A welding robot's base turns half a turn each way. If the control fails, a dog on the turning part hits a peg on a steel slide, and your part must stop the robot once; it is then replaced. One sits at each end of the slide, so we need 1,600 a year.

All positions are from the middle of the slot, along it:

- Slide: 56 mm long, with a round socket 25.2 mm across and 4 mm deep in each end face, to hold your part.
- Slot: 34 mm wide and 31 mm high under its cover plate, centred on the sockets, with iron end walls at 103.5 mm.
- Normal travel: the slide must move 27.5 mm either way before your part touches the wall.
- Overrun: the peg has 34 mm more before it strikes its cover plate.

One part alone takes 870 J. Keep the force on the peg below 50 kN. The cover plate has an opening for the peg, 26 mm wide and reaching 74.5 mm either way. The slot is dusty, in an unheated hall.

Stopping 870 J within 34 mm calls for a nearly steady force: over 32 mm the mean must be at least 27 kN. Rubber or a spring would return much of that energy. A metal tube that folds up keeps it.

I use 6063-T6 tube, 25 mm outside with a 2.5 mm wall, sawn square to 52 mm. The outside fits the socket with 0.1 mm a side for adhesive. Of the length, 4 mm is in the socket and 48 mm stands out: 103.5 − 28 − 48 = 27.5 mm of free travel.

The wall sets the force. Its section is π × 22.5 × 2.5 = 177 mm², which yields near 38 kN, below the peg's limit. I estimate a mean folding force of 31 kN, or about 990 J in 32 mm. Both forces take the usual yield of 215 MPa. The temper guarantees only about 170 MPa, at which the tube would take some 780 J, 10% too little. So it must be ordered with a certified yield of at least 200 MPa, which gives about 920 J. The remaining 16 mm holds the folded metal. The margin is only 14%, or 6% at 200 MPa, and the folds have just 3 mm of room above and below, so samples must be crushed in a slot of this size, under the same cover plate. A stock tube needs no tooling, which suits a part used once.

CAD program (CadQuery, mm):

```python
"""Stop buffer. In an overrun it folds up, stops the robot from full reach and speed, and is then renewed.
z = 0 is the end in the slide's socket, 24 mm from the slot's middle while the slide is centred; z runs outward to the wall."""

import cadquery as cq

BUFFER_D = 25
BUFFER_WALL = 2.5
BUFFER_L = 48
BUFFER_SUNK = 4

result = (
    cq.Workplane("XY")
    .circle(BUFFER_D / 2)
    .circle(BUFFER_D / 2 - BUFFER_WALL)
    .extrude(BUFFER_L + BUFFER_SUNK)
)
```
